Job: one layer of the iron core of a two-phase, 1.8-degree stepper motor. The core is also the motor's outer wall. All sizes are from the shaft axis.

- Rotor: 49.8 mm across with 50 teeth, and an air gap of 0.1 mm.
- End pieces: a cross 86 mm over lands 59 mm wide, inner corners R5.
- Four M3 tie screws at (24.4, 38.5) and every 90 degrees.
- Eight coils, each 25 turns of wire 1.09 mm over its enamel, wound in place by a needle over 0.5 mm of insulation.
- The core is 82.5 mm long and must be handled as one block before winding. It carries alternating flux, and its bore is ground.
- Volume: 3,280,000 layers a year.

Alternating flux calls for thin electrical steel, and millions a year for a progressive die. The sheet is 0.5 mm M400-50A. Eight half-sheared pegs, 4 x 3 x 0.25 mm, clinch each layer to the one before, so the core leaves the die as a block without glue or welds. They sit at the pole roots, long side along the flux. The first layer of each core is a separate part, pierced through at these eight places, so that it does not clinch to the core before.

Eight poles stand 45 degrees apart. At the rotor's pitch of 7.2 degrees that is 6.25 teeth, so each pole leads the last by a quarter pitch, as two phases need. Each carries six teeth, parted by gaps 1.9 mm wide and 1 mm deep.

A pole is 8 mm wide. Its flux splits in two behind the slots, where the yoke is 43 - 38.6 = 4.4 mm, and still 4.0 mm under the shallow grooves outside, so the yoke is no bottleneck. Two coil sides fill 2 x 25 x 0.933 = 47 mm² of a slot of about 212 mm², which leaves the needle room. It enters by a 2.6 mm mouth.

The part in build123d (millimetres):

```python
"""Stator lamination."""

import math
from build123d import *

FRAME = 86
LAND = 59
LAND_R = 3.5
RELIEF_R = 5
TIE_AT = (24.4, 38.5)  # one tie screw; the others follow every 90 degrees
TIE_HOLE = 3.4
SHEET = 0.5
GROOVE_SPAN = 33
GROOVE_W = 3
GROOVE_DEPTH = 0.4
BORE = 50  # as ground in the finished core; the die cuts it smaller, to leave stock for grinding
POLES = 8
POLE_W = 8
POLE_TEETH = 6
SHOE_BACK = 27.6  # from the axis
SLOT_BOTTOM = 38.6  # from the axis
SLOT_MOUTH = 2.6
SLOT_R = 1.1
STATOR_GAP_W = 1.9  # between two teeth
STATOR_GAP_DEPTH = 1
INTERLOCK = (4, 3, 0.25)  # length, width and height of the half-sheared pegs that lock each sheet to the next; they lie along the flux
STATOR_LOCKS = (38, POLES, 0)  # radius, count and first angle; at the root of each pole
TEETH = 50
TOOTH_PITCH = 360 / TEETH
CENTRED_UP = (Align.CENTER, Align.CENTER, Align.MIN)


def polar(radius, angle):
    return radius * math.cos(math.radians(angle)), radius * math.sin(math.radians(angle))


def turned(point, angle):
    return polar(math.hypot(*point[:2]), math.degrees(math.atan2(point[1], point[0])) + angle)


TIES = [turned(TIE_AT, 90 * k) for k in range(4)]


def body_section(frame=FRAME):
    """The cross-shaped section, with corners relieved for the mounting bolts. A smaller frame gives its parallel curve."""
    inset = (FRAME - frame) / 2
    with BuildSketch() as section:
        Rectangle(frame, LAND - 2 * inset)
        Rectangle(LAND - 2 * inset, frame)
        fillet(section.vertices().sort_by_distance((0, 0, 0))[:4], RELIEF_R + inset)
        fillet([v for v in section.vertices() if max(abs(v.X), abs(v.Y)) > frame / 2 - 0.01], max(LAND_R - inset, 2))
    return section.sketch


def octagon(apothem, radius=0):
    with BuildSketch() as shape:
        RegularPolygon(apothem, POLES, major_radius=False, rotation=180 / POLES)
        if radius:
            fillet(shape.vertices(), radius)
    return shape.sketch


def slots(inset, radius):
    """The eight winding slots, drawn in from the iron by inset."""
    with BuildSketch() as shape:
        add(octagon(SLOT_BOTTOM - inset))
        add(octagon(SHOE_BACK + inset), mode=Mode.SUBTRACT)
        with PolarLocations(SHOE_BACK, POLES):
            Rectangle(SHOE_BACK, POLE_W + 2 * inset, mode=Mode.SUBTRACT)
        if radius:
            fillet(shape.vertices(), radius)
    return shape.sketch


def slot_mouths(width):
    """The openings between the pole shoes, through which the winding needle passes."""
    with BuildSketch() as shape:
        with PolarLocations(SHOE_BACK, POLES, 180 / POLES):
            Rectangle(POLE_W + 2, width)
    return shape.sketch


def stator_outline():
    groove_r = GROOVE_W ** 2 / (8 * GROOVE_DEPTH) + GROOVE_DEPTH / 2
    with BuildSketch() as outline:
        add(body_section())
        with PolarLocations(FRAME / 2 + groove_r - GROOVE_DEPTH, 4), GridLocations(0, GROOVE_SPAN, 1, 2):
            Circle(groove_r, mode=Mode.SUBTRACT)
    return outline.sketch


def stator_bore(d=BORE):
    """The bore with the gaps between the teeth, which have the rotor's pitch."""
    spread = (POLE_TEETH - 2) * TOOTH_PITCH
    with BuildSketch() as bore:
        Circle(d / 2)
        with PolarLocations(0, POLES), PolarLocations(BORE / 2, POLE_TEETH - 1, -spread / 2, spread, endpoint=True):
            SlotOverall(2 * STATOR_GAP_DEPTH, STATOR_GAP_W)
    return bore.sketch


def stator_section():
    with BuildSketch() as section:
        add(stator_outline())
        add(slots(0, SLOT_R), mode=Mode.SUBTRACT)
        add(slot_mouths(SLOT_MOUTH), mode=Mode.SUBTRACT)
        add(stator_bore(), mode=Mode.SUBTRACT)
        with Locations(*TIES):
            Circle(TIE_HOLE / 2, mode=Mode.SUBTRACT)
    return section.sketch


outline = stator_section()
locks = STATOR_LOCKS
end = False

length, width, height = INTERLOCK
with BuildPart() as sheet:
    extrude(outline, amount=SHEET)
    with PolarLocations(*locks):
        Box(length, width, SHEET if end else height, align=CENTRED_UP, mode=Mode.SUBTRACT)
        if not end:
            with Locations((0, 0, SHEET)):
                Box(length, width, height, align=CENTRED_UP)

result = sheet.part
```
